Two of these hold up the front of a juice press's deck. Each stands between the base's top and the deck's underside, 153 mm apart, both 2 mm sheet with a 5.5 mm hole on the post's axis that can be reached from outside. Around the deck's hole the sheet is flat to 9 mm from the axis. Beyond that, on the outer side, it folds down with a 2 mm inside radius to a flange 11 mm from the axis. The front has the same fold, but only up to 2 mm inward of the axis; from there outward the sheet ends 9 mm in front of the axis.

Pressing loads each post with about 200 N in compression, and a good deal more if the user leans on the deck above it. The deck must stay level and must not rock. The posts are in plain view beside the bowl and get splashed. 60,000 a year.

Compression is no problem: on a 20 mm round bar even 400 N is little over 1 MPa. What matters is a broad, square end and a thread that holds. So I use solid 6063-T6 aluminium bar, 20 mm in diameter, sawn, faced to 153 mm and coated black.

Solid bar can be tapped directly, where a tube would need an insert at each end. The price is mass: 314 mm² × 153 mm is 130 g a post.

Each end has a blind M5 hole, threaded 13 mm deep and drilled 4.2 mm to 16 mm. An M5 × 12 screw through 2 mm of sheet engages 10 mm, two diameters, which suits aluminium, and does not bottom.

A 1 mm chamfer takes each end face down to 18 mm across. That is just the flat available under the deck, so the post seats on the sheet and not on the inside of the fold.

The part in CadQuery (millimetres):

```python
"""Post."""

import cadquery as cq

SHEET = 2
FRAME_H = 155
POST_D, POST_L = 20, FRAME_H - SHEET
POST_CHAMFER = 1
POST_THREAD = 5
POST_TAP_L = 13
POST_DRILL_D, POST_DRILL_L = 4.2, 16

thread, drill = POST_THREAD / 2, POST_DRILL_D / 2

post = cq.Workplane("XY").circle(POST_D / 2).extrude(POST_L).edges("%CIRCLE").chamfer(POST_CHAMFER)

# a blind tapped hole at each end
hole = (
    cq.Workplane("XZ")
    .polyline([
        (0, 0),
        (thread, 0),
        (thread, POST_TAP_L),
        (drill, POST_TAP_L),
        (drill, POST_DRILL_L),
        (0, POST_DRILL_L + 0.6 * drill),
    ])
    .close()
    .revolve(360, (0, 0, 0), (0, 1, 0))
)
post = post.cut(hole).cut(hole.mirror("XY", (0, 0, POST_L / 2)))

result = post
```
